Two screw heads and the live parts behind them must be covered at the hub of an electric fly swatter's head, by a part pushed on by hand as the last step of the head's assembly. Measured down from the top of the hub's round collar, which is 35.6 mm across outside and 32 mm inside, a floor lies from 3.5 to 5.5 mm deep with a central opening of 20 x 7.5 mm, and a live rivet rises to 7.8 mm deep beneath it. The cover must stay on in use, be V-0 rated, and add no more than 3 mm to the head's thickness; 100,000 a year.

A snap fit needs no screw of its own, and the opening in the floor offers two edges to catch. The cap is a plain disc, 36 mm across and 2 mm thick, that rests on the collar, with two legs that go through the opening and hook beneath the floor.

The catches sit 5.65 mm down, 0.15 mm beyond the floor's underside, so they engage without force. The legs end at 7.45 mm, short of the rivet. They are 7.2 mm wide in the 7.5 mm opening, which also stops the cap from turning.

Each barb overlaps the edge by 0.35 mm. With a leg 1.1 mm thick at its root, the strain on entry is about 1.5 x 1.1 x 0.35 / 5.65² = 1.8%, which ABS bears for a single push.

It is moulded in V-0 ABS, and two slides form the barbs. The outer edge is rounded 1.2 mm for the hand.

The model, in OpenSCAD:

```openscad
// Hub cap.

$fn = 96;

WALL = 2;
DRAFT = 1;
SLIP = 0.15;  // a side, where moulded pieces locate each other
RIM_H = 6;
STACK_H = RIM_H - WALL;
HUB_R = 18;
COLLAR_Z = 9.5;
// the cap's legs snap through this hatch
HATCH_L = 20;
HATCH_W = 7.5;
LEG_T = 1;
BARB = 0.4;

face = HATCH_L / 2 - 0.05;
catch = STACK_H - COLLAR_Z - SLIP;
fillet_r = 1.2;
eps = 0.01;

module cap() {
    // centre of the fillet, tangent to the top and the drafted wall
    cz = WALL - fillet_r;
    cr = HUB_R - cz * tan(DRAFT) - fillet_r / cos(DRAFT);
    steps = 24;

    rotate_extrude()
        polygon(concat(
            [[0, 0], [HUB_R, 0]],
            [for (i = [0 : steps])
                let (a = DRAFT + (90 - DRAFT) * i / steps)
                [cr + fillet_r * cos(a), cz + fillet_r * sin(a)]],
            [[0, WALL]]
        ));
}

// snap legs
module leg() {
    rotate([90, 0, 0])
        linear_extrude(height = 2 * (HATCH_W / 2 - SLIP), center = true)
            polygon([
                [face, 0], [face, eps], [face - LEG_T - 0.1, eps],  // rooted in the cap
                [face - LEG_T - 0.1, 0], [face - LEG_T, catch - 1.8], [face - 0.2, catch - 1.8],
                [face + BARB, catch - 0.4], [face + BARB, catch], [face, catch]
            ]);
}

union() {
    cap();
    leg();
    mirror([1, 0, 0]) leg();
}
```
